At the end of a robot's swing, a sliding pawl is pushed against a tube that folds and stops the machine. This part carries the pawl and passes through the tube.

Everything is measured from the middle. Two fixed posts, 40 mm thick with 45 mm bores, are centred at ±176 mm. The pawl is 70 mm long with a 45 mm bore. It slides freely 41 mm either way, and up to 90 mm when a tube folds. The lug that drives it presses with about 107 kN, some 63 mm beside the bore, and so tries to skew it. The folding force itself goes from tube to post. There is a tube on each side of the pawl, 70 mm long with a 59 mm bore; a natural rubber sleeve in each of its ends, with a 5 mm flange, grips this part and holds the tube on it.

The part must not leave its posts, must come out when a tube is replaced, and must still slide freely after a stop. It sits in the open in a welding hall; 800 a year.

Bending decides the material. The lug's offset makes a couple of 107 kN × 63 mm = 6.7 kNm, which the posts, 352 mm apart, hold with 19 kN each. With the pawl at 90 mm, the longer free length is 231 mm, so the bar sees 4.4 kNm. At 44.9 mm diameter that is 495 MPa. Mild steel would stay bent and jam the pawl, so it is 42CrMo4, quenched and tempered.

A plain bar does everything else. It is sawn from bright stock, turned at the ends and ground to 44.9 mm, which leaves 0.1 mm in the 45 mm bores for sliding and for pulling it out. Blackening adds no thickness, but by itself hardly keeps rust off, so the bar is greased when it goes in and again whenever a tube is replaced, and once a year where it lies bare beside the pawl. This takes a castor-oil rubber grease, since mineral oil would swell the sleeves.

The length is 392.6 mm, 0.3 mm past each post. An M12 thread, 24 mm deep in each end, holds a large washer. The washers tighten on the bar and not on the posts, so it is kept in place but not strained.

CAD program (build123d, mm):

```python
"""Stop rod."""

import math
from collections import namedtuple
from build123d import *

CENTRE = [(0, 0)]
PITCH = {3: 0.5, 4: 0.7, 5: 0.8, 6: 1, 8: 1.25, 10: 1.5, 12: 1.75, 16: 2, 24: 3}
TAP_DRILL = {3: 2.5, 4: 3.3, 5: 4.2, 6: 5, 8: 6.8, 10: 8.5, 12: 10.2, 16: 14, 24: 21}
CLEARANCE = {3: 3.4, 4: 4.5, 5: 5.5, 6: 6.6, 8: 9, 10: 11, 12: 13.5, 16: 17.5}
COUNTERBORE = {4: 8, 5: 10, 6: 11, 8: 15, 10: 18, 12: 20, 16: 26}
Holes = namedtuple("Holes", "kind points d z0 z1 at through sunk")
Seat = namedtuple("Seat", "d z0 z1 centre at lead slope", defaults=((0, 0), Plane.XY, 0, 45))
Flat = namedtuple("Flat", "corners z0 z1 at", defaults=(Plane.XY,))
Slot = namedtuple("Slot", "ends d z0 z1 at")
Round = namedtuple("Round", "outer inner chamfer", defaults=((), 0.5))
Ring = namedtuple("Ring", "bore outside width")


def tapped(points, size, z0, z1, at=Plane.XY, through=False):
    return Holes("tap", points, size, z0, z1, at, through, 0)


def countersink(holes):
    """The lead-in of a reamed hole for a large pin."""
    return 0.5 if holes.kind == "ream" and holes.d >= 20 else 0


def polar(r, angle, centre=(0, 0)):
    return centre[0] + r * math.cos(math.radians(angle)), centre[1] + r * math.sin(math.radians(angle))


def stepped(z, *steps):
    """Diameters along z, each given with the z at which it ends: (d, from, to)."""
    return [(d, z0, z1) for (d, z1), z0 in zip(steps, [z] + [s[1] for s in steps])]


END_FLOAT = 0.3
STOP_ROD_D = 45
PAWL_HALF = 35
PAWL_TRAVEL = 41
CRUSH_TUBE = Ring(59, 65, 70)
SLEEVE_FLANGE = 5
POST_HALF = 20
POST_Y = PAWL_HALF + PAWL_TRAVEL + CRUSH_TUBE.width + 2 * SLEEVE_FLANGE + POST_HALF
STOP_ROD_END = POST_Y + POST_HALF + END_FLOAT
STOP_ROD = Round(stepped(-STOP_ROD_END, (STOP_ROD_D - 0.1, STOP_ROD_END)), chamfer=1)
STOP_ROD_HOLES = [tapped(CENTRE, 12, s * STOP_ROD_END, s * (STOP_ROD_END - 24)) for s in (1, -1)]


def outline(corners):
    """A face through corners (x, y, radius)."""
    points, joints = [Vector(x, y) for x, y, _ in corners], []
    for k, (_, _, r) in enumerate(corners):
        p = points[k]
        a, b = (points[k - 1] - p).normalized(), (points[(k + 1) % len(points)] - p).normalized()
        half = math.radians(a.get_angle(b)) / 2
        joints.append([p + a * r / math.tan(half), p + (a + b).normalized() * (r / math.sin(half) - r), p + b * r / math.tan(half)] if r else [p])
    return closed(joints)


def wrap(circles, less=0):
    """A face whose edge runs anticlockwise round circles (x, y, radius) like a belt; a negative radius is a hollow."""
    circles = [(x, y, r - less) for x, y, r in circles]
    normals = [math.degrees(math.atan2(b[1] - a[1], b[0] - a[0]) - math.acos((a[2] - b[2]) / math.dist(a[:2], b[:2])))
               for a, b in zip(circles, circles[1:] + circles[:1])]
    joints = []
    for k, (x, y, r) in enumerate(circles):
        sweep_angle = (normals[k] - normals[k - 1]) % math.copysign(360, r)
        joints.append([Vector(polar(r, normals[k - 1] + sweep_angle * f, (x, y))) for f in (0, 0.5, 1)])
    return closed(joints)


def closed(joints):
    edges = []
    for joint, following in zip(joints, joints[1:] + joints[:1]):
        if len(joint) == 3:
            edges.append(Edge.make_three_point_arc(*joint))
        edges.append(Edge.make_line(joint[-1], following[0]))
    face = Face(Wire(edges))
    return face if face.normal_at().Z > 0 else closed([joint[::-1] for joint in reversed(joints)])


def prism(face, z0, z1, at=Plane.XY, mode=Mode.ADD):
    extrude(at.offset(z0) * face, amount=z1 - z0, dir=at.z_dir, mode=mode)


def spun(shape, at=Plane.XY, mode=Mode.ADD):
    """A solid of revolution under the line (radius, z, fillet)."""
    revolve(at.location * (Plane.XZ * outline([(0, shape[0][1], 0), *shape, (0, shape[-1][1], 0)])), Axis(at.origin, at.z_dir), mode=mode)


def half_section(piece):
    """Corners (radius, z) of a turned piece, with a lead-in chamfer on every outside corner."""
    outer = [(d / 2, z) for d, *ends in piece.outer for z in ends]
    inner = [(d / 2, z) for d, *ends in piece.inner for z in ends] or [(0, outer[0][1]), (0, outer[-1][1])]
    if inner[0][1] > outer[0][1]:
        inner = [(0, outer[0][1]), (0, inner[0][1]), *inner]
    if inner[-1][1] < outer[-1][1]:
        inner = [*inner, (0, inner[-1][1]), (0, outer[-1][1])]
    corners, points = [Vector(p) for p in dict.fromkeys(outer + inner[::-1])], []
    for k, p in enumerate(corners):
        a, b = corners[k - 1] - p, corners[(k + 1) % len(corners)] - p
        size = min(piece.chamfer, math.floor(4 * min(a.length, b.length)) / 10)
        points += [p + a.normalized() * size, p + b.normalized() * size] if p.X >= 6 and size >= 0.3 and b.cross(a).Z > 0 else [p]
    return [(p.X, p.Y) for p in points]


def turned(piece, at=Plane.XY, mode=Mode.ADD):
    revolve(at.location * (Plane.XZ * outline([(r, z, 0) for r, z in half_section(piece)])), Axis(at.origin, at.z_dir), mode=mode)


def machine(features):
    """Takes seats, flats, slots and holes out of the piece in hand."""
    for feature in features:
        way = math.copysign(1, feature.z1 - feature.z0)
        if isinstance(feature, Flat):
            prism(outline(feature.corners), feature.z0 - way, feature.z1, feature.at, Mode.SUBTRACT)
        elif isinstance(feature, Slot):
            prism(wrap([(*end, feature.d / 2) for end in feature.ends]), feature.z0 - way, feature.z1, feature.at, Mode.SUBTRACT)
        elif isinstance(feature, Seat):
            r, lead, flare = feature.d / 2, feature.lead, math.tan(math.radians(feature.slope))
            mouth = [(r + (lead + 1) * flare, feature.z0 - way, 0), (r, feature.z0 + lead * way, 0)] if lead else [(r, feature.z0 - way, 0)]
            spun([*mouth, (r, feature.z1, 0)], Plane(feature.at.location * Pos(*feature.centre)), Mode.SUBTRACT)
        else:
            depth = abs(feature.z1 - feature.z0) + feature.through
            steps = [(CLEARANCE[feature.d] if feature.kind == "clear" else feature.d, depth)]
            if feature.sunk:
                steps.insert(0, (COUNTERBORE[feature.d], feature.sunk))
            if feature.kind == "tap" and not feature.through:
                steps.append((TAP_DRILL[feature.d], depth + 2 * PITCH[feature.d]))
            side = [(d / 2, feature.z0 + way * z, 0) for d, *ends in stepped(-1, *steps) for z in ends]
            if lead := countersink(feature):
                side[:1] = [(feature.d / 2 + lead + 1, feature.z0 - way, 0), (feature.d / 2, feature.z0 + lead * way, 0)]
            hole = Solid.revolve(Plane.XZ * outline([(0, side[0][1], 0), *side, (0, side[-1][1], 0)]), 360, Axis.Z)
            add([feature.at.location * Pos(*point) * hole for point in feature.points], mode=Mode.SUBTRACT)


with BuildPart() as part:
    turned(STOP_ROD)
    machine(STOP_ROD_HOLES)

result = part.part
```
